Once three wired pins are pressed into a plug's rigid shroud, their crimps and cores need fixing and backing before a soft grip goes over them. From the shroud's rim, its floor ends at 23 mm, and a cup, 23 x 17 mm inside at its mouth, surrounds the space up to 26.5 mm. Three holes at (±8, −4) and (0, 4) run through the 3.5 mm floor and widen from 3 mm at the back to 4.4 mm in front.

The pins' collars, at (±6.5, 4) and (0, −4), are 5.8 mm across (earth 6.8 mm) and end flush with the floor's back. Barrels of 4.2 mm follow, with crimps to 31 mm, and an 11 mm PVC jacket starts at 45 mm. Plugging in pushes each pin back with up to 20 N. The grip narrows to 22.5 x 17 mm at 38 mm. Yearly need: 200,000.

Flexible PVC shot in place reaches round the crimps and fuses to the jacket, which no separate clamp would do as simply.

It fills the cup and bears on the back of each collar. Around a 4.2 mm barrel, a 5.8 mm collar leaves 12.6 mm², so 20 N makes 1.6 MPa. PVC also runs through the floor's three holes and sets as rivets with their wide ends in front, so the shroud can't pull away.

Behind the cup the form narrows from 23 x 15 mm at 33 mm to 18 x 13 mm at 38 mm, which leaves about 2 mm of skin under the grip's waist. A 13.6 mm neck ends at 50 mm and covers the first 5 mm of jacket.

Cross grooves 2 mm wide, 4 mm apart from 28 to 40 mm, core out the thick middle and key the grip. They open from the parting plane with draft, so the halves release them.

The model, in CadQuery:

```python
"""Plug inner mould."""

from math import cos, radians, sin, tan
import cadquery as cq

DRAFT = 0.6
SIDE_DRAFT = 2  # the narrow sides, from the parting
POLE_PITCH, EARTH_OFFSET = 13, 8
NOSE_W = 28
NOSE_H = 20
MOUTH_DEPTH = 19.5
CORD_D = 11
CORE_D = 3.9
CRIMP_L, BRUSH_L = 5.5, 1
LAY_ANGLE = {"Line": 30, "Neutral": 150, "Earth": 270}
FAN_START, JACKET_END, SPLAY_R = 32, 45, 3  # the cores fan out between these
EARTH_BOW = 1.6  # slack, so that a pull comes on line and neutral before earth
TAIL_END = 68
PLUG_INNER = [(33, 23, 15, 3), (38, 18, 13, 3), (44, 18, 15, 3)]
INNER_NECK = [(z, 13.6, 13.6, 6) for z in (48, 50)]
GROOVE_Z, GROOVE_W, GROOVE_SIDE, GROOVE_MIDDLE = (28, 32, 36, 40), 2, 5.8, 3.4
FLOOR_END = 23
CUP = (23, 17, 3)
CUP_END = 26.5
RIVETS, RIVET_D, RIVET_HEAD = [(8, -4), (-8, -4), (0, 4)], 3, 4.4
BARREL_D, CRIMP_AF = 4.2, 3.55
BARREL_Z, BARREL_L = 24.5, BRUSH_L + CRIMP_L
POLES = {"Line": (POLE_PITCH / 2, EARTH_OFFSET / 2), "Neutral": (-POLE_PITCH / 2, EARTH_OFFSET / 2), "Earth": (0, -EARTH_OFFSET / 2)}
BLADE_AT = {pole: (-x, y) for pole, (x, y) in POLES.items()}


def level(z):
    return cq.Workplane("XY", origin=(0, 0, z))


def fan(pole):
    """A core's middle line from behind its crimp to the jacket."""
    angle = radians(180 - LAY_ANGLE[pole])
    start = cq.Vector(*BLADE_AT[pole], FAN_START)
    end = cq.Vector(SPLAY_R * cos(angle), SPLAY_R * sin(angle), JACKET_END)
    middle = (start + end) * 0.5 + cq.Vector(EARTH_BOW if pole == "Earth" else 0, 0, 0)
    return cq.Workplane("XY").spline(
        [start, middle, end],
        tangents=[cq.Vector(0, 0, 1)] * 2,
        parameters=[start.z, middle.z, end.z],
        scale=False,
    )


def cord_end():
    """The jacket's end and the three insulated cores that leave it."""
    end = level(JACKET_END).circle(CORD_D / 2).extrude(TAIL_END - JACKET_END)
    for pole, (x, y) in BLADE_AT.items():
        core = cq.Workplane("XY", origin=(x, y, FAN_START)).circle(CORE_D / 2)
        end = end.union(core.sweep(fan(pole)))
        straight = cq.Workplane("XY", origin=(x, y, BARREL_Z + BARREL_L)).circle(CORE_D / 2)
        end = end.union(straight.extrude(FAN_START - BARREL_Z - BARREL_L))
    return end


def section(z, w, h, r):
    """A rounded rectangle whose narrow sides lean away from the parting."""
    x = w / 2 - h / 2 * tan(radians(SIDE_DRAFT))
    points = [(w / 2, 0), (x, h / 2), (-x, h / 2), (-w / 2, 0), (-x, -h / 2), (x, -h / 2)]
    outline = cq.Wire.makePolygon([cq.Vector(px, py, z) for px, py in points], close=True)
    return outline.fillet2D(r, [v for v in outline.Vertices() if abs(v.Y) > 1])


def groove(plane, x, y, w, h):
    """A sharp-cornered groove that widens away from the parting."""
    widening = NOSE_H * tan(radians(DRAFT))
    return (
        cq.Workplane(plane)
        .center(x, y)
        .rect(w, h)
        .workplane(offset=NOSE_H / 2)
        .rect(w + widening, h + widening)
        .loft(ruled=True)
    )


def inner_form():
    w, h, r = CUP
    lean = 2 * (CUP_END - FLOOR_END) * tan(radians(DRAFT))
    rows = [(FLOOR_END, w - lean, h - lean, r), (CUP_END, *CUP), *PLUG_INNER]
    form = cq.Workplane(obj=cq.Solid.makeLoft([section(*row) for row in rows + INNER_NECK], True))
    for z in GROOVE_Z:
        for x in (-GROOVE_SIDE - NOSE_W / 2, GROOVE_SIDE + NOSE_W / 2):  # on each side of the earth core
            form = form.cut(groove("XZ", x, z, NOSE_W, GROOVE_W))
        if z < GROOVE_Z[-1]:  # between line and neutral
            form = form.cut(groove("ZX", z, 0, GROOVE_W, GROOVE_MIDDLE))
    return form


def rivets():
    """Where the inner mould's PVC runs through the shroud's floor and locks it."""
    cone = cq.Solid.makeCone(RIVET_HEAD / 2, RIVET_D / 2, FLOOR_END - MOUTH_DEPTH)
    return level(MOUTH_DEPTH).pushPoints(RIVETS).eachpoint(lambda loc: cone.moved(loc))


def wired_blades():
    """The cord's end and the blades' barrels, filled by the conductors."""
    places = list(BLADE_AT.values())
    barrels = level(FLOOR_END).pushPoints(places).circle(BARREL_D / 2).extrude(BARREL_Z + BRUSH_L - FLOOR_END)
    crimps = level(BARREL_Z + BRUSH_L).pushPoints(places).polygon(6, CRIMP_AF / cos(radians(30))).extrude(CRIMP_L)
    return cord_end().union(barrels).union(crimps)


result = inner_form().union(rivets()).cut(wired_blades())
```
